One part links a toy robot's left thigh to its right thigh and to its left arm. Distances run outward from the robot's middle; heights and forward sizes run from the hip axis.

Neighbours:
- Pelvis bearing, ABS, 8.65 to 14 out: 8.65 mm bore, narrowing 0.85° a side outward.
- Thigh: 5.3 mm square socket from 28 to 32.5 out. A 2.3 mm thread-forming screw enters from outside and reaches in to 25.1.
- Steel pin, 4 mm, on the hip axis, ending 22.5 out.
- Rocker ball, acetal, 4.4 mm, centred 9.5 forward and 7 out.
- Arm crank, acetal, 9.0 to 11.8 out: a 3.2 mm slot, 21.8 to 28.5 below the shoulder axis, which is 67.5 up.

Motion and load:
- The hip turns 12° each way; the arm should swing about 20°.
- With the other leg held, a 0.45 N m twist puts 47 N on the ball.

Make 200,000 a year, to run without service.

Shaft, fork and lever are one acetal moulding, so no joint between them can work loose. Acetal also slides well in the ABS pelvis. The rocker and the crank are acetal too, and acetal wears and squeaks when it runs dry on itself, so the fork and the lever's pin must be greased at assembly, with a grease that is safe on ABS.

The arm sets the lever's length. With its pin 43.5 mm up, 12° of hip moves the pin 9.0 mm forward or back at 25.0 mm below the shoulder, which turns the arm 20°. The pin is 3.05 mm thick and 4 mm long, enough to cross the crank.

The fork opens 4.5 mm for the 4.4 mm ball. Its prongs are 3 mm thick and about 2.9 mm high near the root, so 47 N at 2.8 mm gives 132 / 4.2 = 31 MPa.

The shaft starts at 8.5 mm and tapers with its bearing. It ends in a 5.2 mm square key with an 8.2 mm deep screw pilot. The bore for the steel pin is 4.1 mm and straight only for its last 8 mm; the rest is tapered to release the core.

CAD program (FreeCAD, mm):

```python
"""Left hip lever, mirrored from the right one. From the hip axis x is forward and y up; outward is -z, and z = 0 lies 5.5 out from the robot's middle."""

import math
import FreeCAD as App
import Part
from FreeCAD import Vector


def slope(degrees):
    return math.tan(math.radians(degrees))


def both_sides(points):
    """An outline that is symmetric about x = 0, from its right half."""
    return [*points, *((-p[0], *p[1:]) for p in reversed(points) if p[0])]


def oblong(x0, x1, y0, y1, r=0):
    return [(x0, y0, r), (x1, y0, r), (x1, y1, r), (x0, y1, r)]


DRAFT = 1.0
FINE_DRAFT = 0.85
PIN_DRAFT = 0.6
PILOT_D = 1.9
LEAD_IN = 0.4  # chamfer at the mouth of a bore or socket
LEG_Y = 28  # middle of each leg
HIP_SHAFT_D, HIP_SLEEVE_D, KEY, HIP_KEY_L = 8.5, 11.3, 5.2, 4.5  # the key is the square end of hip and shoulder shafts
HIP_PIN_D, HIP_PIN_L = 4, 45  # a steel pin runs in both hip shafts, and keeps the legs from splaying
LEVER_Y, LEVER_T, LEVER_L, PIN_D = 5.5, 3, 43.5, 3  # inner face, thickness, length and pin
ROCKER_X = 9.5
ROCKER_BALL = 4.4
CLOSE_PLAY = 0.1  # on the diameter, where play would let the body flop
CRANK_T = 2.8


def outline(corners, inset, z):
    """A polygon of corners (x, y) or (x, y, radius), drawn in by inset, at the height z."""
    points, count = [Vector(c[0], c[1], z) for c in corners], len(corners)
    hand = math.copysign(1, sum(points[i - 1].cross(points[i]).z for i in range(count)))
    sides = [points[(i + 1) % count] - points[i] for i in range(count)]
    turns = [math.atan2(sides[i - 1].cross(sides[i]).z, sides[i - 1].dot(sides[i])) for i in range(count)]
    needs = [(c[2] if len(c) > 2 else 0) * abs(math.tan(t / 2)) for c, t in zip(corners, turns)]
    fits = [min(1, 0.97 * sides[i].Length / (needs[i] + needs[(i + 1) % count] + 1e-9)) for i in range(count)]
    bends = []
    for i in range(count):
        a, b, half = Vector(sides[i - 1]).normalize(), Vector(sides[i]).normalize(), abs(turns[i]) / 2
        tip = points[i] + Vector(-(a + b).y, (a + b).x, 0) * (hand * inset / (1 + a.dot(b)))
        if not needs[i]:
            bends.append([tip])
            continue
        r = max(corners[i][2] * min(fits[i - 1], fits[i]) - inset * hand * math.copysign(1, turns[i]), 0.1)
        bends.append([tip - a * (r * math.tan(half)), tip + (b - a).normalize() * (r / math.cos(half) - r), tip + b * (r * math.tan(half))])
    edges = []
    for bend, following in zip(bends, bends[1:] + bends[:1]):
        if len(bend) > 1:
            edges.append(Part.Arc(*bend).toShape())
        edges.append(Part.LineSegment(bend[-1], following[0]).toShape())
    return Part.Wire(edges)


def round_top(solid, z, edge):
    return solid.makeFillet(edge, [e for e in solid.Edges if abs(e.CenterOfMass.z - z) < 0.01])


def prism(corners, z0, z1, draft=DRAFT, edge=0.0):
    """The outline from z0 up to z1. It narrows upward by draft, or widens if that is negative; edge rounds its top."""
    solid = Part.makeLoft([outline(corners, 0, z0), outline(corners, (z1 - z0) * slope(draft), z1)], True, True)
    return round_top(solid, z1, edge) if edge > 0 else solid


def peg(at, d, z0, z1, draft=DRAFT, edge=0.0):
    """A round prism, d across at z0."""
    solid = Part.makeCone(d / 2, d / 2 - (z1 - z0) * slope(draft), z1 - z0, Vector(at[0], at[1], z0))
    return round_top(solid, z1, edge) if edge > 0 else solid


def turned(profile):
    """A solid of revolution about z from (radius, z) corners."""
    points = [Vector(r, 0, z) for r, z in profile]
    return Part.Face(Part.makePolygon(points + points[:1])).revolve(Vector(0, 0, 0), Vector(0, 0, 1), 360)


def pilot(end, mouth=0.0):
    """A tapered hole for a thread-forming screw, which comes in at the height mouth."""
    r = PILOT_D / 2
    return turned([(0, mouth), (r, mouth), (r - abs(end - mouth) * slope(PIN_DRAFT), end), (0, end)])


def seat_hole(d, mouth, end, land, chamfer=LEAD_IN):
    """The seat of a steel pin, with a lead-in at its mouth. It is straight only for a land at its end."""
    way = math.copysign(1, end - mouth)
    wide = d / 2 + round((abs(end - mouth) - land) * slope(PIN_DRAFT), 2)
    return turned([(0, mouth), (wide + chamfer, mouth), (wide, mouth + way * chamfer), (d / 2, end - way * land), (d / 2, end), (0, end)])


def square_key(at):
    half = KEY / 2
    return oblong(at[0] - half, at[0] + half, at[1] - half, at[1] + half, 1)


def hip_lever():
    """Hip shaft, fork for the rocker and lever for the shoulder in one; drawn about the hip axis from the lever's inner face."""
    end, jaw = LEG_Y + HIP_KEY_L - LEVER_Y, (ROCKER_BALL + CLOSE_PLAY) / 2
    prong = [(0, jaw + 2.8), (ROCKER_X - 3, jaw + 3, 3), (ROCKER_X + 2, jaw + 1.5, 1), (ROCKER_X + 2, jaw), (ROCKER_X - 2.8, jaw, 1)]
    fork = prong + [(p[0], -p[1], *p[2:]) for p in reversed(prong)]
    skin = peg((0, 0), HIP_SLEEVE_D + 0.3, 0, LEVER_T).multiFuse([
        prism(both_sides([(4, 0), (2.8, LEVER_L + 2.8, 2.7)]), 0, LEVER_T),
        prism(fork, 0, LEVER_T, draft=0),
        peg((0, 0), HIP_SHAFT_D, LEVER_T, end - HIP_KEY_L - 0.2, FINE_DRAFT, LEAD_IN),
        prism(square_key((0, 0)), end - HIP_KEY_L - 0.2, end, draft=FINE_DRAFT, edge=LEAD_IN),
        peg((0, LEVER_L), PIN_D + 0.05, LEVER_T, LEVER_T + CRANK_T + 1.2, FINE_DRAFT, 0.4),
    ]).removeSplitter()
    skin = skin.cut(pilot(end - 8.2, end))
    return skin.cut(seat_hole(HIP_PIN_D + CLOSE_PLAY, 0, HIP_PIN_L / 2 + 0.3 - LEVER_Y, land=8))


shape = hip_lever()

result = shape.mirror(Vector(0, 0, 0), Vector(0, 0, 1))
Part.show(result)
```
